- Lowest link of the left hip chain in a load-carrying exoskeleton. It hangs on the link above and carries the thigh bar.
- Datum: the chain pin's axis; x forward, y outward, z up.
- Link above: 36 × 24 mm in section, with a fixed 6 mm pin along y. Its pocket is 27 mm long in x, ends 7 mm above the pin and is 10.5 mm wide in y down to 4.5 mm below it; from there down it is 2 mm wider inside and 3 mm wider outside, which leaves room for fillets at a tongue's root. Its underside slopes at 30°, higher on the outside, and is 11.6 mm below the pin at mid-thickness. Swing: 8° each way.
- A bought bush, 6 × 8 × 10 mm, runs on that pin.
- Thigh bar: 24 × 8 mm, with a bush up to 8.25 mm long. It turns on an 8 mm axle at x 8, z −48, from hanging to 90° forward. When it hangs, its middle line lies 8 mm behind the axle. Flats on its end, 9 mm from the axle, must meet a stop at both ends.
- The axle's end and its screw have countersunk M5 heads.
- Load: 800 N upward in a hard step.
- Sweat, no grease; 100 a year.

Everything here happens in two cuts, one from each end of a 7075-T6 block: a tongue on top and a slot below. The cross holes follow in a jig.

The tongue is 10.4 mm thick, so the pocket guides it with 0.1 mm of play, and it covers the 10 mm bush. Under load the pin bears on the lower side of the bush, where the metal is solid. The 2.5 mm above the bush only holds up a hanging leg.

The top slopes at 30° like its neighbour and leaves a 2.4 mm gap, whose edges close after 8°.

The slot is 8.3 mm wide, for the longest bush. It is open at the front, where the bar swings out, and closed behind by a 2.6 mm wall. Its roof lies 9 mm above the axle, so the bar's two flats meet it at 0 and 90°. The cheeks are 7.9 mm thick outside and 6.4 mm inside, and both are countersunk.

CAD program (CadQuery, mm):

```python
"""Hip fork left."""

import math
import cadquery as cq

PRESS = 0.01  # the chain bush's seat is this much under its nominal size; the bush's bore is sized to 6.04 after pressing
LEAD_IN = 0.6  # on the diameter
SUNK_HEAD = {3: 6.72, 4: 8.96, 5: 11.2}
CORNER_R = 3.3
PIVOT_D = 8
EYE_R = 9
BAR_T = 8
CHAIN_W = 36
CHAIN_T = 24
CHAIN_CHAMFER = 9
SEAM_DROP = 14
SEAM_SLANT = 30
TONGUE_TOP = 6.5
TONGUE_R = 5.5
TONGUE_HALF = 7.5
TONGUE_T = 10.4
CHAIN_BUSH = 8
HIP_BOLT = (8, -48)
FORK_END = -65
FORK_GAP = BAR_T + 0.3  # it takes the bar's bush at the longest that ISO 3547 allows
FORK_STEP_AT, FORK_STEP = -36, 1.5  # from here down, its inner face is set back
HIP_AXLE_M = 5


def rounded_bar(corners, z0, z1, radius):
    """An upright bar over a polygon of (x, y) corners, with its upright edges rounded."""
    return (
        cq.Workplane("XY", origin=(0, 0, z0))
        .polyline(corners)
        .close()
        .extrude(z1 - z0)
        .edges("|Z")
        .fillet(radius)
    )


def chain_tongue(body):
    """The slanted top of the fork, and the tongue that hangs it on the pin at the origin."""
    rise = CHAIN_T * math.tan(math.radians(SEAM_SLANT))
    above = (
        cq.Workplane("YZ")
        .polyline([(-CHAIN_T, -SEAM_DROP - rise), (CHAIN_T, -SEAM_DROP + rise), (CHAIN_T, 40 - SEAM_DROP), (-CHAIN_T, 40 - SEAM_DROP)])
        .close()
        .extrude(CHAIN_W, both=True)
    )
    foot = -SEAM_DROP - 4
    tongue = (
        cq.Workplane("XY", origin=(0, 0, foot))
        .box(2 * TONGUE_HALF, TONGUE_T, TONGUE_TOP - foot, centered=(True, True, False))
        .edges("|Y and >Z")
        .fillet(TONGUE_R)
    )
    body = (
        body.cut(above)
        .union(tongue)
        .edges(cq.selectors.BoxSelector((-8, -6, foot), (8, 6, -10), boundingbox=True))
        .fillet(CORNER_R)
    )
    bevel = (
        cq.Workplane("YZ")
        .polyline([(TONGUE_T / 2, TONGUE_TOP - 1), (TONGUE_T / 2, TONGUE_TOP), (TONGUE_T / 2 - 0.4, TONGUE_TOP)])
        .close()
        .extrude(TONGUE_HALF, both=True)
    )
    body = body.cut(bevel).cut(bevel.mirror("XZ"))
    seat_d = CHAIN_BUSH - PRESS
    return (
        body.copyWorkplane(cq.Workplane("XZ", origin=(0, -TONGUE_T / 2, 0)))
        .pushPoints([(0, 0)])
        .cskHole(seat_d, seat_d + LEAD_IN, 90)
    )


(x, z), half, thick = HIP_BOLT, CHAIN_W / 2, CHAIN_T / 2

fork = rounded_bar(
    [
        (half, -thick),
        (half, thick - CHAIN_CHAMFER),
        (half - CHAIN_CHAMFER, thick),
        (CHAIN_CHAMFER - half, thick),
        (-half, thick - CHAIN_CHAMFER),
        (-half, -thick),
    ],
    FORK_END, 0, 2,
)
fork = fork.union(
    rounded_bar(
        [(half, -thick), (half, thick), (4 - half, thick), (-half, thick - 5), (-half, -thick)],
        FORK_END, FORK_STEP_AT, 2,
    )
)
fork = fork.cut(
    cq.Workplane("XY", origin=(-half, -thick, FORK_END))
    .box(CHAIN_W, FORK_STEP, FORK_STEP_AT - FORK_END, centered=False)
)
fork = chain_tongue(fork)

# its roof is the bar's stop at both ends of the swing
gap = (
    cq.Workplane("XY", origin=(-15.4, -FORK_GAP / 2, FORK_END))
    .box(half + 10 + 15.4, FORK_GAP, z + EYE_R - FORK_END, centered=False)
    .edges("|Z")
    .fillet(CORNER_R)
)
fork = fork.cut(gap)

fork = (
    fork.copyWorkplane(cq.Workplane("ZX", origin=(0, thick, 0)))
    .pushPoints([(z, x)])
    .cskHole(PIVOT_D, SUNK_HEAD[HIP_AXLE_M], 90, depth=thick)
)
fork = (
    fork.copyWorkplane(cq.Workplane("XZ", origin=(0, FORK_STEP - thick, 0)))
    .pushPoints([(x, z)])
    .cskHole(PIVOT_D, SUNK_HEAD[HIP_AXLE_M], 90, depth=thick)
)

result = fork
```
